- Joins the end of an alumina tube to a stainless steel end cap, vacuum-tight, in a vacuum interrupter.
- Datum: the tube's end face, 90 mm bore and 101 mm outside.
- The cap's rim faces the tube, 6 mm above the datum. It is 90 mm outside and 1.5 mm thick.
- Both joints are brazed in a furnace. On cooling, the stainless cap shrinks far more than the alumina, which must not crack.
- The atmosphere presses the cap toward the tube with about 640 N.
- A furnace fixture centres the parts.
- Yearly need: 7,200.

The difficulty is the cooling after brazing. Stainless joined straight to alumina would pull its edge inward, so the collar must match the ceramic at one end and give way at the other. The nickel-iron-cobalt alloy expands much like alumina. A wall only 0.5 mm thick and 6 mm high bends as the cap shrinks.

The shape is a shallow hat, drawn from sheet, trimmed and pierced. Its 100 mm flange lies on the ceramic just inside the outer edge. The 93 mm wall leads up to an inward web with an 84 mm hole, and the cap's rim lands on the flat of this web. The bends have an inner radius of 0.8 mm, restruck after drawing so that both brazing faces are flat.

Thin as it is, the collar carries the atmosphere. Straight compression of the wall is slight: 640 N over π × 92.5 × 0.5 = 145 mm² is 4.4 MPa. Bending counts for more, as the middle of the cap's rim presses 2 mm inside the middle of the wall: at most 640 × 2 / (π × 88.5) = 4.6 N mm per mm of rim, which over 0.5² / 6 = 0.042 mm² is 110 MPa. The annealed alloy yields at about 300 MPa.

The part in build123d (millimetres):

```python
"""Seal collar. It lies on the ceramic's open end, centred by the furnace's fixture; its thin wall gives as the end cap shrinks."""

from build123d import *

CERAMIC_ROOT = 101
SEAL_T = 0.5
END_CAP_D = 90
SEAL_COLLAR_D, SEAL_COLLAR_H, SEAL_BEND = 93, 6, 0.8
SEAL_COLLAR = (CERAMIC_ROOT - 1, SEAL_BEND, SEAL_COLLAR_D, SEAL_COLLAR_H, SEAL_T, END_CAP_D - 6, SEAL_BEND)


def outline(plane, corners):
    """A polygon of corners (u, v) or (u, v, radius)."""
    with BuildSketch(plane) as sketch:
        with BuildLine():
            Polyline(*[corner[:2] for corner in corners], close=True)
        make_face()
        for u, v, *radius in corners:
            if radius:
                fillet(sketch.vertices().sort_by_distance((u, v, 0))[0], radius[0])
    return sketch.sketch


def profile(*corners):
    """Half the section of a round piece, as (r, z)."""
    return outline(Plane.XZ, corners)


def hat(flange, root, d, depth, t, hole, radius):
    """Half the section of a drawn cup that stands on its flange."""
    r = d / 2
    return profile((flange / 2, 0), (flange / 2, t), (r, t, root), (r, depth, radius + t), (hole / 2, depth), (hole / 2, depth - t),
                   (r - t, depth - t, radius), (r - t, 0, root + t))


with BuildPart() as collar:
    revolve(hat(*SEAL_COLLAR), Axis.Z)

result = collar.part
```
